- Closes a small folding quadcopter from above and holds its front arms down. Millimetres: x from the mid-plane, nose −y, z up.
- Lower body: the seam falls from z 56.4 at the nose (y −92) to 49.6 at y −46, stands at z 56.2 from y −26.5 to −17, behind the front arms, and lies at z 40.6 from y −16 to −9 and at z 34 from y 20 to the tail, y 49.5.
- Screws of 1.4 come from below at (±22, −36.5) z 53.1, (±23, −59) z 52 and (±19.5, 38.3) z 29.1. The last pair is reached through 3.4 holes in a deck at z 34.
- Front arm roots: tops at z 53, arms pointing 27.5° noseward. To fold, they swing 107.5° aft under the shell's edge, with their backs up to z 55.5. A hard landing pushes each arm up with 5 N, 68 from its pivot, and the root's inner edge then bears down 6.2 inboard.
- Propeller tips sweep 47.2 about (±77.9, −65.6).
- Tail openings: battery 28.1 wide, up to z 45.3; button 7 x 3 at z 50.65.
- Circuit board inside, 29 wide, with plugs up to z 55.4.
- Nose: a separate fascia fills the open front, 0.3 behind the shell's edge. That edge stands at y −92 in the middle and −84 at the lamps (±22, z 56), where it sweeps back by 15°.
- Yearly need: 200,000.

This is a large thin cover with loads at two points, so it is moulded in ABS with a wall of about 0.95 mm and 1.15 mm on the upright sides. The middle panel is raised up to 1.6 mm on a 58° bevel, and these two creases stiffen the roof.

Over each front root a 13 mm rib runs along the open arm. It reaches 7 mm outboard of the pivot, where the side wall cuts it off, which keeps the landing force on it to 28 N (5 x 74.2 / 13.2), and runs through the screw boss at the pivot. The crown swells by about 0.2 mm there, since it ties the two hinges together.

The shoulders are 28.6 mm from the middle where the blade tips pass closest, which leaves them at least 2 mm. The rear bosses run down through the deck and end in spigots, so the screws there clamp shell, deck and belly in one go. Three slides form the flank slots and the button's hole.

CAD program (CadQuery, mm):

```python
"""Top shell."""

import math
import cadquery as cq

SIDES = (1, -1)  # left, right
DRAFT = 0.7
PIN_DRAFT = 0.6
PLAY = 0.1
SHUT_OFF = 3.5
FAR = 120  # reach of a cut that goes right through
LONG = 5
PILOT = 1.1
BOSS = 3.2
ARM_DEPTH = 11.8
FRONT_PIVOT = (22, -36.5)
FRONT_TOP = 53
FRONT_OPEN = -27.5
REAR_PIVOT = (19.5, 38.3)
REAR_TOP = 29
SHIM = 0.5
THRUST_RIB = (14, 1.1, 1)  # in the canopy, along an open front arm, on whose root it bears: length before the side wall cuts it off, thickness, and how far the middle of that length lies outboard
CANOPY = [(-94, 14.4, 62.2, 0.6, 0.7, 27.3, -0.6, 56), (-82, 15.0, 63.9, 0.7, 1.2, 27.8, -0.5, 56), (-66, 15.9, 66.0, 1.0, 1.4, 28.6, 0, 56.5),
          (-48, 16.3, 66.9, 1.3, 1.4, 28.8, 0.4, 56.5), (-31, 16.0, 66.8, 1.5, 1.4, 28.0, 1.8, 56.5), (-20, 15.2, 66.2, 1.7, 1.5, 22.2, 3.8, 56.5),
          (-8, 14.0, 65.2, 1.7, 1.6, 16.9, 3.4, 57), (12, 13.3, 63.1, 1.6, 1.6, 16.9, 2.6, 57), (36.5, 12.6, 59.7, 1.2, 1.5, 16.9, 2.2, 54.5)]
TAIL_CAP = [(30, 12, 59.2, 1.2, 0.6, 17.2, 3.4, 52), (38, 12, 58.4, 1.1, 0.6, 17.2, 2.8, 51.5), (46, 12, 57.3, 1.0, 0.6, 17.2, 2, 50.5), (51, 12, 55.4, 0.9, 0.6, 17.2, 1.6, 49)]
SHELL_WALL, BEVEL, FULLNESS, TAIL_STEP = 0.95, 58, 0.75, 0.3  # slope of the bevel; fullness of the shoulder's curve; the tail cap is so much narrower than the flank
CREST, CREST_REACH, CREST_MORE = -40, 22, 0.4  # the crown's wall swells where it ties the front hinges together
FLANK, TAIL, DECK = 17.2, 49.5, 34
LAMP, LAMP_FACET, LAMP_TURN = (22, 56), -84, 15
NOSE = [(0, -92, 90), (15.4, -90.8, 3), *[(x, LAMP_FACET + (x - LAMP[0]) * math.tan(math.radians(LAMP_TURN)), r) for x, r in ((18, 2), (32, 0))]]
EAR = [(15, 16.5), (21.7, 27.6, 8), (25.9, 34, 6), (25.9, 42.5, 8), (23.7, TAIL - 0.3, 2)]
EAR_WAIST = 38.6
EAR_TOP = 45
EAR_RIDGE = [(13.4, 13), (15, 26), (15.8, 34), (16, 43), (15.8, TAIL - 0.6)]
SHELF = FRONT_TOP - ARM_DEPTH - PLAY - SHIM
SHELF_FROM = -45.7
SEAM_FRONT = [(-100, 57.6), (SHELF_FROM - 0.7, 49.6)]  # side views: y, z
SEAM_REAR = [(-24, 56.2), (-16.9, 56.2), (-15.8, SHELF), (-9, SHELF), (20, DECK), (70, DECK)]
TOP_SEAM = [*SEAM_FRONT, (SHELF_FROM - 0.3, 53.8), (-32, 53.8), *SEAM_REAR]
FLANK_SLOTS = [(18.7, 49.4, 24, 2.2), (39.5, 49, 2.4, 7)]  # y, z, length, height
SIDE_WALL = 1.15
NOSE_SCREW = (23, -59, 52)
BAY_HALF, BAY_TOP, BAY_LEAD_IN = 14.25, 45.7, 0.7
BOARD_T = 0.8
MAIN_AT = (13.5, 49)
BUTTON_Z = MAIN_AT[1] + BOARD_T + 0.85
BUTTON = (7, 3)


def tan(angle):
    return math.tan(math.radians(angle))


def level(z):
    return cq.Workplane("XY", origin=(0, 0, z))


def facing(y):
    """The plane across the aircraft at y, with x and z as its axes; it faces the nose."""
    return cq.Workplane("XZ", origin=(0, y, 0))


def pair(x, *rest):
    return [(side * x, *rest) for side in SIDES]


def whole(half):
    """A plan from its left half, nose first."""
    return [*half, *[(-c[0], *c[1:]) for c in reversed(half) if c[0]]]


def outline(corners, plane, inset=0):
    """A wire through corners (u, v) or (u, v, radius), drawn smaller by inset."""
    if sum(a[0] * b[1] - b[0] * a[1] for a, b in zip(corners, [*corners[1:], corners[0]])) < 0:
        corners = corners[::-1]
    points, path = [cq.Vector(*c[:2]) for c in corners], plane
    for k, corner in enumerate(corners):
        before, after = (points[k] - points[k - 1]).normalized(), (points[(k + 1) % len(points)] - points[k]).normalized()
        turn = math.atan2(before.cross(after).z, before.dot(after))
        inward = cq.Vector(-before.y - after.y, before.x + after.x).normalized()
        tip = points[k] + inward * (inset / math.cos(turn / 2))
        radius = max(corner[2] - math.copysign(1, turn) * inset, 0.2) if len(corner) > 2 and corner[2] else 0
        run, rise = radius * math.tan(abs(turn) / 2), math.copysign(radius * (1 / math.cos(turn / 2) - 1), turn)
        start = tip - before * run
        path = path.lineTo(start.x, start.y) if k else path.moveTo(start.x, start.y)
        if radius:
            path = path.threePointArc(tip + inward * rise, tip + after * run)
    return path.close().val()


def drafted(corners, z0, z1, inset=0):
    """A block that narrows from z0 to z1."""
    return cq.Solid.makeLoft([outline(corners, level(z0), inset), outline(corners, level(z1), inset + (z1 - z0) * tan(DRAFT))], True)


def pin(d, root, tip, x, y):
    """A drafted boss that hangs from root, d across at its tip."""
    height = root - tip
    return cq.Workplane(obj=cq.Solid.makeCone(d / 2, d / 2 + height * tan(PIN_DRAFT), height, cq.Vector(x, y, tip)))


def under(line):
    """All that lies under a line of the side view."""
    return cq.Workplane("YZ").polyline([*line, (line[-1][0], -FAR), (line[0][0], -FAR)]).close().extrude(FAR, both=True)


def blended(rows, count):
    """Rows at even steps, on curves through the given ones that never overshoot."""
    steps = [math.hypot(b[0] - a[0], max(abs(v - u) for u, v in zip(a[1:], b[1:])) / 2) for a, b in zip(rows, rows[1:])]
    rates = [[(v - u) / h for u, v in zip(a, b)] for a, b, h in zip(rows, rows[1:], steps)]
    slopes = [rates[0], *([2 * p * q / (p + q) if p * q > 0 else 0 for p, q in zip(a, b)] for a, b in zip(rates, rates[1:])), rates[-1]]
    out = []
    for i in range(count):
        s, k = sum(steps) * i / (count - 1), 0
        while k < len(steps) - 1 and s > steps[k]:
            s, k = s - steps[k], k + 1
        t, h = s / steps[k], steps[k]
        out.append([(1 + 2 * t) * (1 - t) ** 2 * a + t * (1 - t) ** 2 * h * p + t * t * (3 - 2 * t) * b + t * t * (t - 1) * h * q
                    for a, b, p, q in zip(rows[k], rows[k + 1], slopes[k], slopes[k + 1])])
    return out


def canopy_section(y, crease, z, crown, bevel, half, shoulder, side, wall, taper):
    """Crown, bevel, shoulder and side at y, drawn smaller by wall. taper: how fast the side runs in, in plan."""
    lean = tan(DRAFT + 0.2)
    line = [cq.Vector(*p) for p in ((crease / 2, z + crown), (crease, z), (crease + bevel / tan(BEVEL), z - bevel), (half - 0.25, z - bevel - shoulder),
                                    (half, side), (half + (side - 25) * lean, 25))]
    normals = [cq.Vector((b - a).y, -(b - a).x).normalized() for a, b in zip(line, line[1:])]
    shifts = [(m + n) * (wall / (1 + m.dot(n))) for m, n in zip(normals, [*normals[1:], normals[-1]])]
    edge = [p + cq.Vector(s.x * (math.hypot(SIDE_WALL / SHELL_WALL, taper) if k > 1 else 1), s.y) for k, (p, s) in enumerate(zip(line[1:], shifts))]
    top, foot, corner, start, low = edge
    profile = [top, foot, foot + (corner - foot) * FULLNESS, start + (corner - start) * FULLNESS, start, low]
    left, right = [[cq.Vector(s * p.x, y, p.y) for p in profile] for s in SIDES]
    thicker = wall * (0.1 + CREST_MORE * math.exp(-((y - CREST) / CREST_REACH) ** 2))
    return cq.Wire.assembleEdges([
        cq.Edge.makeBezier([right[0], cq.Vector(0, y, top.y + 2 * crown - thicker), left[0]]),
        cq.Edge.makeLine(left[0], left[1]),
        cq.Edge.makeBezier(left[1:5]),
        cq.Edge.makeLine(left[4], left[5]),
        cq.Edge.makeLine(left[5], right[5]),
        cq.Edge.makeLine(right[5], right[4]),
        cq.Edge.makeBezier(right[4:0:-1]),
        cq.Edge.makeLine(right[1], right[0]),
    ])


def canopy(wall=0, tail=False):
    rows = blended(TAIL_CAP, 7) if tail else blended(CANOPY, 36)
    tapers = [(b[5] - a[5]) / (b[0] - a[0]) for a, b in zip([rows[0], *rows], [*rows[1:], rows[-1]])]
    if not tail:  # the room ends short of the step before the tail cap
        rows[-1] = [b + (a - b) * 1.5 * wall / (rows[-1][0] - rows[-2][0]) for a, b in zip(*rows[-2:])]
    return cq.Workplane(obj=cq.Solid.makeLoft([canopy_section(*row, wall, taper) for row, taper in zip(rows, tapers)]))


def upper_form(wall=0):
    """The top shell's outer body, or with wall the room in it, which is open at the nose."""
    ridge = [(*top, *low[2:]) for top, low in zip(EAR_RIDGE, EAR)]
    waist = [(0.4 * low[0] + 0.6 * top[0], 0.4 * low[1] + 0.6 * top[1], *low[2:]) for top, low in zip(EAR_RIDGE, EAR)]
    cap = canopy(wall, tail=True).intersect(
        drafted(whole([(FLANK - TAIL_STEP, 0), (FLANK - TAIL_STEP, TAIL, 2.3)]), DECK - 2, DECK + 40, wall * SIDE_WALL / SHELL_WALL - 2 * tan(DRAFT)))
    ears = cq.Solid.makeLoft([outline(whole(EAR), level(DECK - 3), wall), outline(whole(EAR), level(DECK + 0.6 - wall * 0.6), wall + 0.1),
                              outline(whole(waist), level(EAR_WAIST - wall * 0.6), wall), outline(whole(ridge), level(EAR_TOP - wall * 0.5), wall)], True)
    form = canopy(wall)
    if not wall:
        form = form.intersect(drafted(whole([*NOSE, (NOSE[-1][0], FAR)]), 20, 75, -35 * tan(DRAFT)))
    return form.union(cap).union(ears)


def bay_mouth():
    """The opening for the battery in the tail, which flares outward."""
    profile = whole([(BAY_HALF + (BAY_TOP - DECK + 2) * tan(SHUT_OFF), DECK - 2), (BAY_HALF, BAY_TOP)])
    stations = ((TAIL - 3, 0), (TAIL - BAY_LEAD_IN, 0), (TAIL + 1, -1 - BAY_LEAD_IN))
    return cq.Solid.makeLoft([outline(profile, facing(y), inset) for y, inset in stations], True)


def button_hole():
    return cq.Workplane().box(BUTTON[0] + 0.3, 4, BUTTON[1] + 0.3).edges("|Y").fillet(1.3 + 0.15).translate((0, TAIL, BUTTON_Z))


def thrust_rib(side):
    length, thickness, outboard = THRUST_RIB
    flare = 2 * (15 - PLAY) * tan(0.55)
    return (
        level(PLAY)
        .center(outboard, 0)
        .rect(length, thickness)
        .workplane(offset=15 - PLAY)
        .rect(length + flare, thickness + flare)
        .loft(ruled=True)
        .rotate((0, 0, 0), (0, 0, 1), FRONT_OPEN if side > 0 else 180 - FRONT_OPEN)
        .translate((side * FRONT_PIVOT[0], FRONT_PIVOT[1], FRONT_TOP))
    )


inside = thrust_rib(1).union(thrust_rib(-1))
for x, y, tip, root in ((*FRONT_PIVOT, FRONT_TOP + PLAY, 68), (*NOSE_SCREW, 68), (*REAR_PIVOT, DECK - 1, 46)):
    for at in pair(x, y):
        inside = inside.union(pin(BOSS, root, tip, *at))
inside = inside.intersect(upper_form(SHELL_WALL / 2))

shell = upper_form().cut(upper_form(SHELL_WALL)).cut(under(TOP_SEAM)).union(inside)
for at in pair(*REAR_PIVOT):
    shell = shell.union(pin(BOSS - 0.1, DECK - 1, REAR_TOP + PLAY, *at).faces("<Z").edges().chamfer(0.3))

# The holes for thread-forming screws
for x, y, tip in ((*FRONT_PIVOT, FRONT_TOP + PLAY), NOSE_SCREW, (*REAR_PIVOT, REAR_TOP + PLAY)):
    shell = shell.cut(level(tip).pushPoints(pair(x, y)).circle(PILOT / 2).extrude(LONG + 0.5))

shell = shell.cut(bay_mouth()).cut(button_hole())
for y, z, length, high in FLANK_SLOTS:
    slot = cq.Workplane().box(4, length, high).edges("|X").fillet(0.8)
    for at in pair(FLANK, y, z):
        shell = shell.cut(slot.translate(at))

result = shell
```
